- Function: holds the outside of a ball bearing in the undriven cheek of a robot's wrist fork. Z runs outward from the wrist drive's rear face.
- Bearing: 20 x 27 x 4 mm, from Z = 4.5 to 8.5, fixed on the drive's side by its inner ring.
- Inner neighbour: a fixed flange, 40 mm in diameter, whose top is at Z = 3.5. This piece turns above it.
- Cheek: plastic, inner face at Z = 10. It has a round boss, 1.2 mm high, pointing inward, which tapers from 24.2 mm in diameter at the cheek to 23.2 mm at its tip. Six 3.4 mm clearance holes for M3 lie on a 33 mm circle from 30°, and a 3.2 mm hole for a 3 mm dowel on the same circle at 0°.
- Load: about 470 N across the axis, turning through 180°.
- The bearing must be removable in service.
- Dry room; one per arm, 20 a year.

A bearing pressed straight into printed plastic would work loose, so a metal ring holds it and the cheek is screwed to the ring. I turn it from 6061-T6 bar, tap it and anodise it.

It fills the space from Z = 4 to 10, leaving 0.5 mm over the fixed flange. The seat is 26.99 mm, a light press on the bearing. At Z = 8.5 it meets a lip with a 24.6 mm bore, which stops the outer ring. The cheek's boss enters this bore with about 0.4 mm of play all round, so it only guides the cheek on; the dowel and the screws, with 0.1 and 0.2 mm of play all round in the cheek's holes, place it.

The outside is 39 mm. With the threads on the 33 mm circle, that leaves 1.5 mm of metal on each side of an M3 hole. All six threads go right through, so that longer screws can push against the flange and jack the ring off its bearing. A 2.98 mm hole grips the dowel, which sets the cheek's angle.

The part in CadQuery (millimetres):

```python
"""Small idler ring."""

import cadquery as cq

M3 = 3
DOWEL_TIGHT = 2.98
LEAD = 0.5  # lead-in of bores and spigots
BEARING_GRIP = 0.01

OUTER = 27  # idler bearing
IDLER_STACK = 10
IDLER_RING_FROM = 4
IDLER_BEARING_AT = 4.5
IDLER_BEARING_WIDE = 4
IDLER_SHOULDER = 1.2
IDLER_RING_WALL = 6

lip, race, outside = OUTER / 2 - IDLER_SHOULDER, (OUTER - BEARING_GRIP) / 2, OUTER / 2 + IDLER_RING_WALL
low, shoulder, top = IDLER_RING_FROM, IDLER_BEARING_AT + IDLER_BEARING_WIDE, IDLER_STACK
ring_profile = [
    (race + LEAD, low),
    (outside - LEAD, low),
    (outside, low + LEAD),
    (outside, top - LEAD),
    (outside - LEAD, top),
    (lip + LEAD, top),
    (lip, top - LEAD),
    (lip, shoulder),
    (race, shoulder),
    (race, low + LEAD),
]
hole_radius = (OUTER + IDLER_RING_WALL) / 2

ring = cq.Workplane("XZ").polyline(ring_profile).close().revolve(360, (0, 0), (0, 1))

# ring holes
ring = (
    ring.faces(">Z").workplane(origin=(0, 0, 0))
    .polarArray(hole_radius, 30, 360, 6)
    .hole(M3)
)

# ring dowel
ring = (
    ring.faces(">Z").workplane(origin=(0, 0, 0))
    .pushPoints([(hole_radius, 0)])
    .hole(DOWEL_TIGHT)
)

result = ring
```
